- Grippers bolt to this last piece of a palletizing robot, and are changed over the years.
- Tool side: ISO 9409-1-125-6-M10. That means 160 outside, an 80 H7 recess, six M10 threads on a 125 circle and a 10 mm dowel hole on the same circle.
- Robot side: a reducer's output with a 44 mm spigot, 3 mm high, and twelve M8 threads on a 100 circle.
- A pipe, 20 mm across, comes through the middle and stands still while the flange turns. A 20 × 22 × 4 bush steadies it.
- Nothing may stand proud of the tool face, which lies no more than 20 mm from the reducer.
- Load: 1,000 N m of tilt and 750 N m of turning.
- One per robot, 400 a year.

Threads that see many gripper changes should be steel, so the flange is turned from 42CrMo4 and blackened.

It is 16 mm thick. That gives the M10 threads 1.6 diameters, and a tilt of 1,000 N m pulls each of them with 4 × 1,000 / (6 × 0.125) = 5.3 kN. The twelve M8 screws come from the tool side, with their heads sunk 8.5 mm, just below the face. They leave a 7.5 mm web and carry 3.3 kN each.

The two hole circles are only 12.5 mm apart in radius. The M8 holes are therefore turned 15° from the M10 threads and the dowel, which leaves about 6.7 mm of metal between them.

The middle is stepped: the 80 mm recess, 8 mm deep, then a 22 mm bore for the bush, then a 44 mm seat, 3.5 mm deep, that centres the flange on the spigot.

CAD program (FreeCAD, mm):

```python
"""Tool flange."""

import math
import FreeCAD as App
import Part
from FreeCAD import Vector

CLEARANCE = {3: 3.4, 4: 4.5, 5: 5.5, 6: 6.6, 8: 9, 10: 11, 12: 13.5, 16: 17.5, 20: 22}
HEAD = {3: 5.5, 4: 7, 5: 8.5, 6: 10, 8: 13, 10: 16, 12: 18, 16: 24, 20: 30}  # ISO 4762
EDGE = 0.5

FLANGE_DROP = 205
J5_REDUCER_LENGTH = 39
OUTPUT_BOLTS = (100, 12, 8)  # circle, count, thread
OUTPUT_SPIGOT = 44
PIPE_BUSH = 22
TILT_FACE = -150
FLANGE_THICKNESS = FLANGE_DROP + TILT_FACE - J5_REDUCER_LENGTH
FLANGE_DIAMETER = 160
TOOL_CIRCLE, TOOL_RECESS = 125, 80


def ring(circle, count, start=0):
    angles = [math.radians(start + 360 * k / count) for k in range(count)]
    return [Vector(circle / 2 * math.cos(a), circle / 2 * math.sin(a), 0) for a in angles]


def spun(points):
    """A solid of revolution about z from (radius, z) points."""
    outline = Part.makePolygon([Vector(r, 0, z) for r, z in points + points[:1]])
    return Part.Face(outline).revolve(Vector(0, 0, 0), Vector(0, 0, 1), 360)


def drill(places, d, depth):
    """Cutters for holes that go up from the bottom face, starting 1 mm below it."""
    return [Part.makeCylinder(d / 2, depth + 1, place - Vector(0, 0, 1)) for place in places]


outer, recess = FLANGE_DIAMETER / 2, TOOL_RECESS / 2
bush, spigot = PIPE_BUSH / 2, OUTPUT_SPIGOT / 2
flange = spun([
    (outer - EDGE, 0),
    (outer, EDGE),
    (outer, FLANGE_THICKNESS - EDGE),
    (outer - EDGE, FLANGE_THICKNESS),
    (spigot + EDGE, FLANGE_THICKNESS),
    (spigot, FLANGE_THICKNESS - EDGE),
    (spigot, FLANGE_THICKNESS - 3.5),
    (bush, FLANGE_THICKNESS - 3.5),
    (bush, 8),
    (recess, 8),
    (recess, EDGE),
    (recess + EDGE, 0),
])

circle, count, thread = OUTPUT_BOLTS
output = ring(circle, count, 180 / count)
tool = ring(TOOL_CIRCLE, 6, 30)
dowel = [Vector(-TOOL_CIRCLE / 2, 0, 0)]

through = FLANGE_THICKNESS + 1
cutters = drill(output, CLEARANCE[thread], through)
cutters += drill(output, HEAD[thread] + 2, 8.5)
cutters += drill(tool, 10, through)  # Threads stand at their major diameter.
cutters += drill(dowel, 10, through)

result = flange.cut(cutters[0].multiFuse(cutters[1:])).removeSplitter()
Part.show(result)
```
